- Carries the rotor of a 750 W servo motor and drives the machine. Datum: flange face z = 0, z rearward; mm.
- Output end: 19 h6, tip at z = -35, key 6 x 6 x 25 centred at z = -19.5, M5 thread 12 deep. A hub must stop ahead of z = -5.
- Lip seal, 20 bore, z = -3 to 2.
- Front bearing, 20 bore, z = 5 to 17, inner ring 27 outside. Rear bearing, 15 bore, z = 65.5 to 76.5, inner ring 21.4 outside, with a 15 x 1 circlip behind it.
- Rotor core with end rings, 22 bore, z = 19 to 63, pressed onto a knurl from the rear.
- Encoder hub, 9 bore, z = 80 to 86.5, held by a central M3 screw.
- Loads: 392 N radial at the key's middle, 147 N thrust, 7.17 N m peak; up to 5000 rpm.
- 50,000 a year.

Everything but the key is pressed or slid on from one end or the other, so the diameters fall away on both sides of a 26 collar. The collar stops the core on one side and the front bearing on the other. It stays 0.5 inside the edge of the bearing's inner ring.

From the front come 18.99 for the hub, 19.95 for the seal and 20.01 for the bearing, so the bearing slides freely until it reaches its seat. The slope between the first two stops the hub. Behind the collar come 22.06 for the core, 15.01 for the rear bearing and 8.99 for the encoder.

The core's seat is knurled lengthwise. A smooth one with 0.06 of interference would put about 500 MPa into the bore of the core's sheets, which yield near 300. So the seat is 21.9, clear of the bore, and 24 rolled crests, each 0.2 wide, are ground to 22.06 and bite into it. They touch 24 x 0.2 = 4.8 of the 69 round the bore, or 7%. The sheets give way under them at about 3 x 300 = 900 MPa, which is 63 when spread over the whole bore, against 190 on a smooth seat. That leaves about 500 x 63 / 190 = 170 MPa in the sheets.

The radial load bends the front journal with 392 x 30.5 = 12 N m, or 15 MPa. C45 is ample, and its seal track can be induction-hardened against the lip. Bearing seats are ground between 60-degree centres, with undercuts at their shoulders. The key's seat is 5.97 wide, to hold the key tight.

CAD program (CadQuery, mm):

```python
"""Shaft."""

from math import radians, tan
import cadquery as cq

SEAL = (20, 30, 5)
LEAD_IN = 0.5
FRONT_BEARING = (20, 42, 12)
REAR_BEARING = (15, 35, 11)
WAVE_GAP = 2
WASHER_SEAT_Z = 3
FRONT_BEARING_Z = WASHER_SEAT_Z + WAVE_GAP
REAR_BOSS_Z = 64
REAR_LIP = (30, 1.5)
REAR_BEARING_Z = REAR_BOSS_Z + REAR_LIP[1]
REAR_BEARING_END = REAR_BEARING_Z + REAR_BEARING[2]
M3_CORE = 2.5
STACK_Z, STACK_L = 21, 40
STACK_END = STACK_Z + STACK_L
CORE_BORE = 22
CORE_FIT = 0.06  # over the knurl's crests
KNURL, KNURL_ROOT_D = (24, 0.2), 21.9  # number of crests and their width; between them the seat is clear of the core
BALANCE_T = 2
SHAFT_D, SHAFT_OUT, END_THREAD = 19, 35, (5, 12)  # 80-frame servo shaft: 19 h6 x 35, tapped M5
KEY, KEY_SEAT, KEY_FIT, KEY_Z = (6, 25), 3.5, 0.03, -19.5  # DIN 6885 A 6 x 6 x 25, tight in a P9 seat
HUB_STOP_Z = -5  # the step to the seal's track stops a hub 2 clear of the housing's pilot, which ends at z = -3
CIRCLIP = (14.3, 18.2, 1)
CIRCLIP_GROOVE_W = 1.1
COLLAR_D, REAR_SHOULDER_D, JOURNAL_FIT, TRACK_UNDER = 26, 19.5, 0.01, 0.05
UNDERCUT, TAIL_D, TAIL_Z, TAIL_END, TAIL_THREAD = (1, 0.3), 9, 79.5, 86.5, (3, 7)
SEATS = (SHAFT_D - 0.01, SEAL[0] - TRACK_UNDER, FRONT_BEARING[0] + JOURNAL_FIT, CORE_BORE + CORE_FIT, REAR_BEARING[0] + JOURNAL_FIT, TAIL_D - 0.01)
COLLAR_Z = FRONT_BEARING_Z + FRONT_BEARING[2]
CORE_SEAT = (STACK_Z - BALANCE_T, STACK_END + BALANCE_T)
END_DRILL, TAIL_DRILL = (4.2, END_THREAD[1] + 3), (M3_CORE, TAIL_THREAD[1] + 2)
END_CENTRE_D, TAIL_CENTRE_D = 7, 4.2  # 60-degree centres for grinding


def slope(length, degrees):
    return length * tan(radians(degrees))


def turned(points):
    """A half section revolved about z, from corners (r, z)."""
    return cq.Workplane("XZ").polyline(points).close().revolve(360, (0, 0, 0), (0, 1, 0))


def tapped(d, core, z, thread, depth, way=1):
    """A blind tapped hole, its thread plain at the major diameter."""
    return turned([(0, z), (d / 2, z), (d / 2, z + way * thread), (core / 2, z + way * thread), (core / 2, z + way * depth), (0, z + way * (depth + slope(core / 2, 20)))])


def shaft_outline():
    """The shaft's (r, z) from its tip to its tail: key seat, seal track, journal, collar, core seat, journal with the circlip's groove, encoder spigot."""
    end, track, front, core, rear, tail = (d / 2 for d in SEATS)
    (wide, deep), (core_from, core_to), groove, groove_end = UNDERCUT, CORE_SEAT, CIRCLIP[0] / 2, REAR_BEARING_END + CIRCLIP_GROOVE_W
    return [(end - 1, -SHAFT_OUT), (end, 1 - SHAFT_OUT), (end, HUB_STOP_Z - 1), (track, HUB_STOP_Z), (track, FRONT_BEARING_Z - 0.5), (front, FRONT_BEARING_Z),
            (front, COLLAR_Z - wide), (front - deep, COLLAR_Z - wide), (front - deep, COLLAR_Z), (COLLAR_D / 2, COLLAR_Z), (COLLAR_D / 2, core_from),
            (core - deep, core_from), (core - deep, core_from + wide), (core, core_from + wide), (core, core_to), (REAR_SHOULDER_D / 2, REAR_BEARING_Z),
            (rear - deep, REAR_BEARING_Z), (rear - deep, REAR_BEARING_Z + wide), (rear, REAR_BEARING_Z + wide),
            (rear, REAR_BEARING_END), (groove, REAR_BEARING_END), (groove, groove_end), (rear, groove_end), (rear, TAIL_Z - LEAD_IN), (rear - LEAD_IN, TAIL_Z),
            (tail - deep, TAIL_Z), (tail - deep, TAIL_Z + wide), (tail, TAIL_Z + wide), (tail, TAIL_END - LEAD_IN), (tail - LEAD_IN, TAIL_END)]


shaft = turned([(0, -SHAFT_OUT), *shaft_outline(), (0, TAIL_END)])

# the core's knurl: its seat is sunk between the crests, from the undercut to the slope behind
knurl_plane = cq.Workplane("XY", origin=(0, 0, CORE_SEAT[0] + UNDERCUT[0] / 2))
knurl_l = CORE_SEAT[1] - CORE_SEAT[0]
crests = knurl_plane.polarArray(COLLAR_D / 2, 0, 360, KNURL[0]).rect(COLLAR_D / 2, KNURL[1]).extrude(knurl_l)
shaft = shaft.cut(knurl_plane.circle(COLLAR_D / 2).circle(KNURL_ROOT_D / 2).extrude(knurl_l).cut(crests))

shaft = shaft.cut(tapped(END_THREAD[0], END_DRILL[0], -SHAFT_OUT, END_THREAD[1], END_DRILL[1]))
shaft = shaft.cut(tapped(TAIL_THREAD[0], TAIL_DRILL[0], TAIL_END, TAIL_THREAD[1], TAIL_DRILL[1], -1))
for d, z, way in ((END_CENTRE_D, -SHAFT_OUT, 1), (TAIL_CENTRE_D, TAIL_END, -1)):
    shaft = shaft.cut(turned([(0, z), (d / 2, z), (0, z + way * slope(d / 2, 60))]))

key_plane = cq.Plane(origin=(0, SHAFT_D / 2 - KEY_SEAT, KEY_Z), xDir=(0, 0, 1), normal=(0, 1, 0))
shaft = shaft.cut(cq.Workplane(key_plane).slot2D(KEY[1], KEY[0] - KEY_FIT).extrude(KEY_SEAT))

result = shaft
```
